- First pulley of a cable slitter's drive, on a 2.2 kW motor at 1430 rpm. It must turn a pulley of 224 mm pitch diameter at 402 rpm.
- Belt: banded, with two XPZ ribs 12 mm apart, for SPZ grooves to ISO 4183.
- Datum: the shoulder of the motor's shaft. The shaft is 28 mm in diameter and 60 mm long, with a key 8 mm wide whose top is 17 mm from the axis. The belt's middle plane is 43 mm from the shoulder.
- The pulley is slid along the shaft to line up with its partner, then fixed there; the shaft has no stop for it.
- Torque: 14.7 N m at full load, about 21 N m in a jam. The belt pulls on the shaft with an estimated 750 N.
- It runs in the open among copper chips.
- Quantity: 300 a year.

The speed ratio sets the size: 224 × 402 / 1430 = 63 mm pitch diameter, or 67 mm over the rim. The two grooves are 11 mm deep and have a 34° angle, not the 38° of large pulleys, because a rib bent this tightly bulges at its base and its flanks close in.

A set screw has to hold the pulley along the shaft, but the grooves take up the 28 mm rim. A 54 mm hub therefore extends 20 mm toward the motor and carries an M8 screw that presses on the key. The pulley then covers 9 to 57 mm of the 60 mm shaft.

Under the grooves 8.5 mm of iron remains over the bore, and 4.7 mm at the keyway's corners. The key is lightly loaded: 21 N m / 14 mm = 1500 N over about 46 × 3 mm is 11 MPa.

Cast iron wears well against a belt and turns easily. At this diameter it comes as bar, so 300 a year need no casting pattern. The keyway is broached.

Nothing covers this drive yet, and a hand can be drawn in where the belt runs onto a pulley: under this one, and over the large one. The designer of the machine's guards is therefore asked for a fixed guard that encloses the belt and both pulleys, on the motor's side too. The machine must not run without it.

Belt and pulleys take up 414 × 233 mm, and more as both shafts are slid to tension their belts. The guard's outer face must lie at least 80 mm from the shoulder, because the large pulley's hub reaches to 73 mm. Its inner wall fits 12 to 14 mm from the shoulder, where it passes round this pulley's hub and clears the set screw's hole, which begins at 15 mm. It must also pass round the housing of the bearing beside the large pulley, which is 54 mm in diameter there, reaches to 13 mm and slides with its shaft. Wherever the shafts stand, no finger may reach the belt through the wall's openings.

The part in FreeCAD (millimetres):

```python
"""Motor pulley. A V-pulley about z, turned from the solid, with the belt's middle plane at z = 0 and the shoulder of the motor's shaft at z = -43."""

import math

import FreeCAD as App
import Part
from FreeCAD import Vector

KEY_PLAY = 0.04
EDGE = 0.5  # chamfer on turned edges and on the mouths of bores
MOTOR_SHAFT_D = 28
RIBS = 2
RIB_PITCH = 12
RIB_WIDTH = 8.5
RIB_ABOVE = 2
GROOVE_DEPTH = 11
SMALL_GROOVE_ANGLE = 34
RIM = 28
PULLEY_SCREW = 8
MOTOR_PULLEY, MOTOR_HUB, MOTOR_SCREW = 63, (54, -34, RIM / 2), -24
KEYS = {22: (6, 6, 3.5, 2.8), 25: (8, 7, 4, 3.3), 28: (8, 7, 4, 3.3), 40: (12, 8, 5, 3.3)}
PX = Vector(1, 0, 0)
PZ = Vector(0, 0, 1)


def tan(degrees):
    return math.tan(math.radians(degrees))


def keyway(d):
    """A DIN 6885 keyway right through a hub along z, on its +x side."""
    width, _, _, depth = KEYS[d]
    width += KEY_PLAY
    return Part.makeBox(d / 2 + depth, width, 200, Vector(0, -width / 2, -100))


def rib_half(above, angle):
    """Half the width of a rib or a groove, so far above the pitch line."""
    return RIB_WIDTH / 2 + above * tan(angle / 2)


def v_groove(pitch_d, angle):
    """Radius and half width of a pulley's grooves at the rim, and at their floor."""
    return [(pitch_d / 2 + above, rib_half(above, angle)) for above in (RIB_ABOVE, RIB_ABOVE - GROOVE_DEPTH)]


def pulley_section(bore, hub_d, start, end):
    """Half section of hub and rim, with the grooves and the bore."""
    (rim, mouth), (floor, narrow) = v_groove(MOTOR_PULLEY, SMALL_GROOVE_ANGLE)
    points = [
        (bore / 2 + EDGE, start),
        (hub_d / 2 - EDGE, start),
        (hub_d / 2, start + EDGE),
        (hub_d / 2, -RIM / 2),
        (rim - EDGE, -RIM / 2),
        (rim, -RIM / 2 + EDGE),
    ]
    for i in range(RIBS):
        z = (i - (RIBS - 1) / 2) * RIB_PITCH
        points += [(rim, z - mouth), (floor, z - narrow), (floor, z + narrow), (rim, z + mouth)]
    points += [
        (rim, end - EDGE),
        (rim - EDGE, end),
        (bore / 2 + EDGE, end),
        (bore / 2, end - EDGE),
        (bore / 2, start + EDGE),
    ]
    return Part.Face(Part.makePolygon([Vector(x, 0, z) for x, z in points + points[:1]]))


bore, (hub_d, start, end), screw = MOTOR_SHAFT_D, MOTOR_HUB, MOTOR_SCREW

pulley = pulley_section(bore, hub_d, start, end).revolve(Vector(0, 0, 0), PZ, 360)
pulley = pulley.cut(keyway(bore))
pulley = pulley.cut(Part.makeCylinder(PULLEY_SCREW / 2, hub_d, Vector(0, 0, screw), PX))

result = pulley
Part.show(result)
```
